- Driven arm of a small loader's scoop.
- Datum: lift axis, scoop level; (y rearward, z up).
- A servo's cross horn lies on the outer face: hub 7.2 across, passing through; arms 2 thick, with four 1.2 x 5 self-tapping screws on 8.7 radius, at 0, 90, 180 and 270°.
- Scoop floor: 3 thick, underside z = -69.7; tabs 3 long at y = -96.5 and -84.
- Scoop back: 3 thick, rear face rising at 65° from (-81.5, -65.4); tabs 5 long, centred 2.5 and 14 up it.
- Tie bar: M3 screw at (-76.8, -67).
- Swings from 5° below level to 155° above. In its plane it must clear a tyre of 30 radius about (-2.5, -49.5), and the table at z = -79.5 below the axis.
- Torque: 0.11 N m at stall.
- Indoors; 2,000 a year.

A flat arm in 3 mm acrylic, laser-cut, takes the servo's stall easily. The leg is about 10.8 mm wide, so 110 N mm / (3 x 10.8² / 6) = 1.9 MPa.

The shape is cranked: forward over the tyre, then down to the scoop. Around the axis the lower edge stays within about 11 mm, while the tyre begins 19.6 mm away. At the top of the swing the hump on the upper edge comes round to the tyre; at 155° it clears it by 1.5 mm, and it would touch some 12° later.

The horn's hub gets a 7.5 mm hole. Its screws go into 1 mm pilot holes, too small for our laser, so they are drilled in a jig. The 5 mm screws end flush with the inner face. Only 1.5 mm of acrylic lies outside the nearest pilots, so they are driven gently.

The slots have 0.3 mm of play. The nose is rounded to 3 mm, and its lower corner is at z = -70.7. At the lowest position it clears the table by 0.4 mm. With the corner 0.4 mm lower it would clear by only 0.05 mm and might rub: the slots' play alone lets the nose drop about 0.15 mm. The undriven arm has the same nose, and its designer is asked to raise that corner from -71.1 to -70.7 too. The webs between and under the slots are only 0.95 to 1.5 mm, the arm's weakest places.

The thinnest web, 0.95 mm, is under the front slot. With the whole stall on that one tab, 110 / 96.5 = 1.1 N, it sees (1.1 x 3.3 / 4) / (3 x 0.95² / 6) = 2 MPa, which acrylic bears.

The part in CadQuery (millimetres):

```python
"""Right arm, laid flat about the lift axis: x here is the brief's y, y is its z, and the outer face lies on z = 0."""

import cadquery as cq

T = 3
PLAY = 0.3  # of a tab in its slot and of the horn's hub in its hole
M3_HOLE = 3.2
ARM_NOSE, ARM_LOBE = -101, 10.7
ARM_OUTLINE = [  # the first corner keeps the lowered nose 0.4 off the table
    (ARM_NOSE, -70.7, 3), (-71.8, -71.8, 4), (-72.5, -57.5, 8), (-55.9, -9.2, 6), (-12, 6.3, 7.5),
    (-9.2, -ARM_LOBE, 9), (ARM_LOBE, -ARM_LOBE, 10), (ARM_LOBE, 20.8, 15), (-10, 21.5, 16),
    (-64.5, -1.1, 7), (-79.3, -43.9, 8), (ARM_NOSE, -58.8, 2),
]
BAR_AT = (-76.8, -67)
BLADE_Z = -69.7  # underside of the scoop floor
BLADE_TABS, BLADE_TAB = (-96.5, -84), 3
BOARD_AT, BOARD_LEAN, BOARD_HIGH = (-81.5, -65.4), 25, 16.5  # scoop back: lower edge of its rear face
BOARD_TAB = 5
BOARD_TABS = (BOARD_TAB / 2, BOARD_HIGH - BOARD_TAB / 2)
HORN_HUB = 7.2
HORN_SCREW_R = 8.7
HORN_PILOT = 1


def outline(corners):
    """A plate through corners (x, y, radius)."""
    plate = cq.Workplane("XY").polyline([c[:2] for c in corners]).close().extrude(T)
    for x, y, radius in corners:
        plate = plate.edges("|Z").edges(cq.selectors.NearestToPointSelector((x, y, T / 2))).fillet(radius)
    return plate


def slots(start, angle, tabs, length, rise):
    """The slots for a plate that runs from start at an angle, with its middle plane rise to the left."""
    return (
        cq.Workplane("XY", origin=(*start, 0))
        .transformed(rotate=(0, 0, angle))
        .pushPoints([(tab, rise) for tab in tabs])
        .rect(length + PLAY, T + PLAY)
        .extrude(T)
    )


def holes(places, diameter):
    return cq.Workplane("XY").pushPoints(places).circle(diameter / 2).extrude(T)


def arm(pivot_hole):
    return (
        outline(ARM_OUTLINE)
        .cut(slots((0, BLADE_Z), 0, BLADE_TABS, BLADE_TAB, T / 2))
        .cut(slots(BOARD_AT, 90 - BOARD_LEAN, BOARD_TABS, BOARD_TAB, T / 2))
        .cut(holes([BAR_AT], M3_HOLE))
        .cut(holes([(0, 0)], pivot_hole))
    )


HORN_SCREWS = [(HORN_SCREW_R, 0), (0, HORN_SCREW_R), (-HORN_SCREW_R, 0), (0, -HORN_SCREW_R)]

result = arm(HORN_HUB + PLAY).cut(holes(HORN_SCREWS, HORN_PILOT))
```
